- Holds a removable filter carrier square across the exciting beam, inside a sample chamber.
- Datum: beam axis, at the carrier's rear face; forward is toward the sample.
- The carrier is 32 mm wide and 8 mm thick. Its bottom is 17 mm below the axis, with 6 mm corners. Users lift it straight up by a grip that juts forward from 25 mm above the axis.
- The light narrows from 14 mm across at 8 mm forward to 10 mm at 20 mm forward. Light outside it must be stopped.
- The block stands on bosses 35 mm below the axis. Two M4 screws come up through them at 16 mm left and right, 12 mm forward, and reach 9 mm in.
- The chamber's rear wall is 0.5 mm behind the carrier at the axis; the cuvette holder's foot begins 32 mm forward.
- Wiped with ethanol. 1,000 a year.

The carrier must drop in by hand and stop on the beam's axis. A channel, 32.4 mm wide and 8.1 mm deep, guides it with 0.2 mm at each side. The channel's flat floor sets its height, and 5.5 mm corners stay clear of the carrier's 6 mm ones.

The channel is open at the rear and the top, so an end mill cuts it from one side. The chamber's wall, 0.5 mm behind, keeps the carrier from falling out. In front, 11.9 mm of metal remains, with a 16 mm hole that passes the light with 1 mm round it and stops the rest.

The block is 48 mm wide and 20 mm deep. Its top is 20 mm above the axis, 5 mm under the grip. Blind M4 threads in its underside take the screws. It is aluminium, milled and anodised black, which suits both the wiping and the stray light.

The part in OpenSCAD (millimetres):

```openscad
// Filter block.

$fn = 96;

BEAM_Z = 185;
BENCH_Z = 145;
BEAM_H = BEAM_Z - BENCH_Z;
LINER_BOSS = 5;
CARRIER_W = 32;
CARRIER_T = 8;
CARRIER_DROP = 17;
CHANNEL = CARRIER_T + 0.1;
FILTER_BLOCK_W = 48;
FILTER_BLOCK_T = 20;
FILTER_BLOCK_TOP = 20;
FILTER_SCREWS = [[-16, -12], [16, -12]];
STOP_D = 16;
FLOOR = LINER_BOSS - BEAM_H;
PITCH = 0.7;  // M4
eps = 0.01;

half = CARRIER_W / 2 + 0.2;

module rounded_rectangle(w, l, r) {
    offset(r) square([w - 2 * r, l - 2 * r], center = true);
}

// Carrier slot, open at the top, with rounded lower corners.
module carrier_outline(r = 5.5) {
    hull() {
        for (x = [-half + r, half - r])
            translate([x, -CARRIER_DROP + r]) circle(r);
        translate([-half, 0]) square([2 * half, 30]);
    }
}

// Blind thread going up from the origin, drilled three pitches deeper.
module tapped(d, pitch, depth) {
    translate([0, 0, -eps]) {
        cylinder(d = d, h = depth + eps);
        cylinder(d = d - pitch, h = depth + 3 * pitch + eps);
    }
}

difference() {
    rotate([90, 0, 0]) difference() {
        translate([0, (FILTER_BLOCK_TOP + FLOOR) / 2, 0])
            linear_extrude(FILTER_BLOCK_T)
                rounded_rectangle(FILTER_BLOCK_W, FILTER_BLOCK_TOP - FLOOR, 1);
        translate([0, 0, -eps])
            linear_extrude(CHANNEL + eps) carrier_outline();
        translate([0, 0, -eps])
            cylinder(d = STOP_D, h = FILTER_BLOCK_T + 2 * eps);
    }
    for (at = FILTER_SCREWS)
        translate([at[0], at[1], FLOOR]) tapped(4, PITCH, 11);
}
```
